In a screw-driven lift, the nut pushes an aluminium carriage through two loose steel rollers, so that the carriage can yaw without bending the screw. This part is the track between rollers and carriage. From the screw's axis, the rollers stand upright with their middles 18.75 mm above and below; each is 7 mm in diameter and 10 mm long, and they share 6.1 kN. The nut's 26 mm body passes through and may shift 2 mm to either side. Two 8 mm screw shoulders stand in the carriage, 35 mm to each side. The carriage's face is 40 mm high, with a 30 mm round pocket in its middle. A base plate lies 34 mm below the axis, and a switch bracket 71 mm to one side. 400 a year.

Each roller presses with 3.05 kN along a 10 mm line. The contact pressure is 0.418 × √(3,050 × 206,000/(10 × 3.5)), about 1,770 MPa, which would dent mild steel. I use wear plate that is sold at 450 HB. It is laser cut as it comes, with no hardening afterwards to warp it, and then blackened.

Only 5 mm of carriage face lies behind each roller, between pocket and edge. A 4 mm plate spreads the line to about 8 mm, so the aluminium sees 3,050/(5 × 8) = 76 MPa.

The opening is 27.5 mm high, which clears the nut and still backs the rollers over their full length. It is 31.5 mm wide, for the 2 mm shift and 0.75 mm more. Slots of 12.3 × 8.3 mm on the shoulders keep the plate upright and let it slide if the nut touches it. The outline, 94 × 60 mm, leaves 4 mm above the base plate.

The part in CadQuery (millimetres):

```python
"""Carriage plate."""

import cadquery as cq

NUT_PLATE_T = 4
NUT_PLATE_H = 60
NUT_OPENING = 27.5
NUT_FLOAT = 2
GUIDE_X = 35
GUIDE_D = 8
GUIDE_PLAY = 0.3

t = NUT_PLATE_T
opening = NUT_OPENING + 2 * NUT_FLOAT
guide = GUIDE_D + GUIDE_PLAY

tip, top = GUIDE_X + 12, NUT_PLATE_H / 2
half = [(14, -top), (tip, -9), (tip, 9), (14, top)]
plate = (
    cq.Workplane("XY")
    .polyline(half + [(-x, y) for x, y in reversed(half)])
    .close()
    .extrude(t)
    .edges("|Z")
    .fillet(8)
    .faces(">Z")
    .workplane(origin=(0, 0, t))
    .slot2D(opening, NUT_OPENING)
    .cutThruAll()
    .pushPoints([(-GUIDE_X, 0), (GUIDE_X, 0)])
    .slot2D(2 * NUT_FLOAT + guide, guide)
    .cutThruAll()
)

result = plate
```
